The back of a robotic mower, between its carrying handle and its rear guard, needs a cover that can be fitted after the handle is on; 30,000 a year, in sun, rain and the jet of a hose, with no load beyond knocks. From the top of the chassis's tail plate and the axle line, it is screwed from below at 35 mm to each side, 153 back, and 120 to each side, 132 back; the lid's block, 180 mm wide with its rear face 71 mm back, rises through it to 76 mm. The plate reaches 127 mm to each side and 160 back, and the rear guard's top lies 3 mm below the plate's. The wheels begin 143 mm from the middle, and the handle's underside is 95 mm up from 74 mm back, but its rear wall, about 90 mm back, hangs down to 81 mm up, with at least 40 mm of hand room to keep beneath it.

ASA stands the weather, and moulding gives the 3 mm skin and its four bosses in one piece. The bosses come down to the tail plate and take 3.5 mm screws from below, so none shows from outside.

The front is open from 40 mm behind the axle line. That lets the cover slide in from the rear under the handle and then drop on its seat. An opening in the top clears the lid's block by 1 to 2 mm and leans 4 degrees, so that the mould halves can shut on each other.

The highest point is 41 mm above the plate. That leaves 54 mm to the handle's underside, and to its rear wall the 40 that the hand needs; a top 52 mm up would leave only 29 there, 11 mm short. From the top the skin slopes down to the back and sheds water. The sides stay within 137 mm of the middle, 6 mm inside the wheels.

The part in CadQuery (millimetres):

```python
"""Tail cover. Closes the back between the handle and the rear guard.

x runs to the mower's left, y to its rear from the axle line, and z up from the lawn; the tail plate's top lies at z = 124.
"""

import math
import cadquery as cq

SKIN = 3
PIN_DRAFT = 0.6
SHUT_OFF, TIGHT_SHUT_OFF = 4, 3  # the lean of faces where the halves of a mould shut on each other
COVE = 1.5
RIB_COVE = 0.7
BOSS_D = 8
PILOT_D = 2.8
GUARD_SCREWS = ((35, 153), (120, 132))
TAIL_COVER_RINGS = (
    ((116, 20, 121.5), (116, 106, 121.5), (137, 117, 121.5), (135, 146, 121.5), (56, 169, 121.5)),
    ((115, 20, 146), (115, 106, 146), (131, 118, 146), (129, 142, 146), (55, 165, 146)),
    ((104, 20, 157), (102, 92, 157), (99, 104, 157), (92, 116, 157), (46, 132, 157)),
    ((97, 20, 165), (94, 60, 165), (88, 72, 165), (80, 80, 165), (40, 84, 165)),  # 40 under the handle's rear wall, for the hand
)
TAIL_COVER_ROUNDS, TAIL_COVER_Y = (None, (0.08, 0.3), (0.3, 0.25), (0.3, 0.12), (0.3, 0.3)), 40
RIM_Z = 127
WING_Z = 124
SHOULDER_Z = 200
SHOULDER_PLAN = (182, 172, 16, (0, -14))


def tan(degrees):
    return math.tan(math.radians(degrees))


def both(*places):
    """The places, and their mirror images on the right side."""
    return [(s * p[0], *p[1:]) for p in places for s in ((1, -1) if p[0] else (1,))]


def whole(half):
    """A symmetric outline from its left half."""
    return [*half, *((-p[0], *p[1:]) for p in reversed(half) if p[0])]


def posts(places, d, root, tip, draft=PIN_DRAFT):
    """Round bosses or core pins along z: d across at the tip, thicker by the draft at the root."""
    wide = d / 2 + abs(tip - root) * tan(draft)
    way = cq.Vector(0, 0, 1 if tip > root else -1)
    post = cq.Solid.makeCone(wide, d / 2, abs(tip - root), cq.Vector(0, 0, root), way)
    return cq.Workplane("XY").pushPoints(places).eachpoint(lambda at: post.moved(at))


def pilots(places, d, mouth, floor):
    """Cored holes that narrow by the draft from d, a little way inside their mouth."""
    return posts(places, d - 2 * (abs(floor - mouth) - 4) * tan(PIN_DRAFT), mouth, floor)


def ring_net(rings, rounds, inset):
    """Control points of a skin through rings of corners, set in by inset. The first and last ring stay level."""
    net = []
    for ring in rings:
        corners, row = [cq.Vector(*p) for p in ring], []
        for k, p in enumerate(corners):
            if rounds[k]:
                before, after = corners[k - 1], corners[(k + 1) % len(corners)]
                row += [p + (before - p) * rounds[k][0], p, p + (after - p) * rounds[k][1]]
            else:
                row.append(p)
        net.append(row)
    if not inset:
        return net
    moved = []
    for j, row in enumerate(net):
        moved.append([])
        for k, p in enumerate(row):
            ups = [net[i + 1][k] - net[i][k] for i in (j - 1, j) if 0 <= i < len(net) - 1]
            normals = [along.cross(up).normalized() for along in (p - row[k - 1], row[(k + 1) % len(row)] - p) for up in ups]
            shift = cq.Vector(0, 0, 0)
            for _ in range(12):
                step = cq.Vector(0, 0, 0)
                for n in normals:
                    step = step + n * (-inset - n.dot(shift))
                shift = shift + step * (1 / len(normals))
            if j in (0, len(net) - 1):
                shift = shift + ups[0] * (((-inset if j else -1) - shift.z) / ups[0].z)
            moved[-1].append(p + shift)
    return moved


def curve(points):
    """A line, or a Bezier curve with three control points."""
    return cq.Edge.makeBezier(points) if len(points) == 3 else cq.Edge.makeLine(*points)


def loop(row, spans):
    """A closed wire through a row of control points."""
    return cq.Wire.assembleEdges([curve(row[s]) for s in spans])


def rounded_band(low, crease, high, spans):
    """The faces that round a crease, from the row below it to the row above."""
    sections = []
    for k in range(9):
        v = k / 8
        row = [a * (1 - v) ** 2 + b * (2 * v * (1 - v)) + c * v**2 for a, b, c in zip(low, crease, high)]
        sections.append(loop(row, spans))
    return [face for face in cq.Solid.makeLoft(sections).Faces() if face.geomType() != "PLANE"]


def ring_skin(rings, rounds, inset=0.0, blend=0):
    """A faceted body with rounded corners, lofted through rings of corners. With inset: the room inside it, open below.
    With blend: the crease along the ring of that number is rounded."""
    rings, rounds = [whole(r) for r in rings], [*rounds, *(r and r[::-1] for r in reversed(rounds))]
    net, spans, k = [[*row, row[0]] for row in ring_net(rings, rounds, inset)], [], 0
    for r in rounds:
        for steps in (2, 1) if r else (1,):
            spans.append(slice(k, k + steps + 1))
            k += steps
    wires = [loop(row, spans) for row in net]
    if not blend:
        return cq.Workplane(obj=cq.Solid.makeLoft(wires, True))
    low, high = ([p + (q - p).normalized() * COVE for p, q in zip(net[blend], net[blend + way])] for way in (-1, 1))
    below, above = [*net[:blend], low], [high, *net[blend + 1:]]
    faces = [cq.Face.makeFromWires(wires[0]), cq.Face.makeFromWires(wires[-1])]
    for a, b in [*zip(below, below[1:]), *zip(above, above[1:])]:
        faces += [cq.Face.makeRuledSurface(curve(a[s]), curve(b[s])) for s in spans]
    faces += rounded_band(low, net[blend], high, spans)
    return cq.Workplane(obj=cq.Solid.makeSolid(cq.Shell.makeShell(faces)))


def tail_body(inset=0.0):
    return ring_skin(TAIL_COVER_RINGS, TAIL_COVER_ROUNDS, inset, blend=1 if inset else 0)


def tail_trims():
    """The open front, and the way through for the lid's block."""
    edge = [(TAIL_COVER_Y + (z - RIM_Z) * tan(TIGHT_SHUT_OFF), z) for z in (100, 200)]
    front = cq.Workplane("YZ", origin=(-250, 0, 0)).polyline([(0, 100), *edge, (0, 200)]).close().extrude(500)

    width, length, radius, (x, y) = SHOULDER_PLAN
    z = TAIL_COVER_RINGS[2][0][2]
    height = SHOULDER_Z - z
    bottom, top = (
        cq.Sketch().rect(width + 2 * grow, length + 2 * grow).vertices().fillet(radius + grow)
        for grow in (-0.4, -0.4 + height * tan(SHUT_OFF))
    )
    shoulder = (
        cq.Workplane("XY", origin=(x, y, z))
        .placeSketch(bottom, top.moved(cq.Location(cq.Vector(0, 0, height))))
        .loft()
    )
    return front, shoulder


def at_boss_root(edge):
    """Whether an edge runs round a boss where it meets the skin."""
    p = edge.positionAt(0.5)
    return p.z > WING_Z + 16 and any(math.hypot(p.x - x, p.y - y) < BOSS_D / 2 + 0.3 for x, y in both(*GUARD_SCREWS))


tail = tail_body().cut(tail_body(SKIN))
for trim in tail_trims():
    tail = tail.cut(trim)

bosses = tail_body(SKIN / 2).intersect(posts(both(*GUARD_SCREWS), BOSS_D, WING_Z + 40, WING_Z))
tail = tail.union(bosses)
tail = tail.edges().filter(at_boss_root).fillet(RIB_COVE)

holes = tail_body(SKIN * 0.8).intersect(pilots(both(*GUARD_SCREWS), PILOT_D, WING_Z, WING_Z + 36))
result = tail.cut(holes)
```
